Let into the side of an aluminium beam, this part holds an M10 × 20 cone-point set screw that, tightened to 12 N m, draws a 9.95 mm steel pin lengthwise with 3.7 kN. Datum: the beam's side face, on the axis of the part's bore. The bore is 15 mm in diameter and 27 deep. Across its floor, along the beam, runs an open groove 8.3 wide and 2 deep. The pin crosses the bore along the beam too, its axis 20 below the face, and has to be pushed in blind from the beam's end. When tight, the screw is sunk 0.1 below the face. Nothing may project from the beam's side. We need 800 a year.

Because the pin arrives blind, the cross hole must already be at the right depth and angle. The barrel stops on the bore's floor with its face 0.3 below the beam's side, and a tongue 8 wide and 1.5 long drops into the groove, which lines up the cross hole. A screwdriver slot in the face turns it until the tongue finds the groove.

The body is 14.9 mm, to slide in the 15 mm bore, and the cross hole is 10.2 for the 9.95 pin. The screw's push drives the barrel outward through that play, (10.2 − 9.95) / 2 = 0.125 mm, until the cross hole bears on the pin. A face that started flush would then stand about 0.1 proud of the beam's side, where nothing may project. So the face starts 0.3 lower, and with the screw tight it still lies about 0.2 below the beam's side. That makes 26.7 from face to shoulder, with the cross hole's axis 19.7 below the face. The M10 thread is 20.5 deep; the first 14.6 mm, above the cross hole, hold the screw. At 12 N m the screw pushes with about 12 / (0.2 × 0.01) = 6,000 N. At the pin's axis two segments of about 18 mm² take that: 6,000 / 35 = 170 MPa.

That is low enough for free-cutting steel, which suits a part that is nearly all turning, drilling and tapping. Tongue and slot are milled, and the cross hole is drilled in a jig.

CAD program (OpenSCAD, mm):

```openscad
// Connector barrel. z = 0 is the beam's side; the pin and the tongue run along X, the screwdriver's slot across.

$fn = 96;

WIDTH = 80;
EDGE = 0.5;  // broken edges and lead-ins
TAP_DRILL = 8.5;  // for M10
CARBIDE_POINT = 140;
MOUTH = 0.2;  // chamfer of a tapped or reamed hole
GRID = 20;  // the pin's axis stands this far from the middle of the beam, which is WIDTH across
BARREL_D = 15;
BARREL_PLAY = 0.1;
BARREL_SLOT_W = 1.5;
BARREL_SLOT_DEPTH = 0.8;
BARREL_L = 27;  // from the beam's side to the shoulder
BARREL_SUNK = 0.3;  // of the face, below the beam's side; the screw's push takes back about 0.1
TONGUE_W = 8;
TONGUE_L = 1.5;
CONE_SCREW = 10;
BARREL_THREAD = 20.5;
BARREL_DRILLED = 22;
BARREL_CROSS_HOLE = 10.2;
eps = 0.01;

// The room of a tapped or reamed hole: chamfered mouth at z = 0, finished size, then the drill and its point.
module stepped_hole(d, depth, drill, drilled) {
    point = drill / 2 / tan(CARBIDE_POINT / 2);
    rotate_extrude()
        polygon([[0, eps], [d / 2 + MOUTH, eps], [d / 2 + MOUTH, 0], [d / 2, -MOUTH], [d / 2, -depth],
                 [drill / 2, -depth], [drill / 2, -drilled], [0, -drilled - point]]);
}

// A cylinder from z = 0 down, with both rims chamfered.
module chamfered_cylinder(r, h) {
    rotate_extrude()
        polygon([[0, 0], [r - EDGE, 0], [r, -EDGE], [r, EDGE - h], [r - EDGE, -h], [0, -h]]);
}

module barrel() {
    difference() {
        translate([0, 0, -BARREL_SUNK])
            chamfered_cylinder((BARREL_D - BARREL_PLAY) / 2, BARREL_L - BARREL_SUNK + TONGUE_L);

        // sides of the tongue
        for (side = [-1, 1])
            translate([0, side * (TONGUE_W + BARREL_D) / 2, -BARREL_L - (TONGUE_L + eps) / 2])
                cube([BARREL_D, BARREL_D, TONGUE_L + eps], center = true);

        // screwdriver's slot and thread
        translate([0, 0, -BARREL_SUNK]) {
            translate([-BARREL_SLOT_W / 2, -BARREL_D / 2, -BARREL_SLOT_DEPTH])
                cube([BARREL_SLOT_W, BARREL_D, BARREL_SLOT_DEPTH + eps]);
            stepped_hole(CONE_SCREW, BARREL_THREAD, TAP_DRILL, BARREL_DRILLED);
        }

        // cross hole for the pin
        translate([0, 0, GRID - WIDTH / 2])
            rotate([0, 90, 0])
                cylinder(d = BARREL_CROSS_HOLE, h = BARREL_D, center = true);
    }
}

barrel();
```
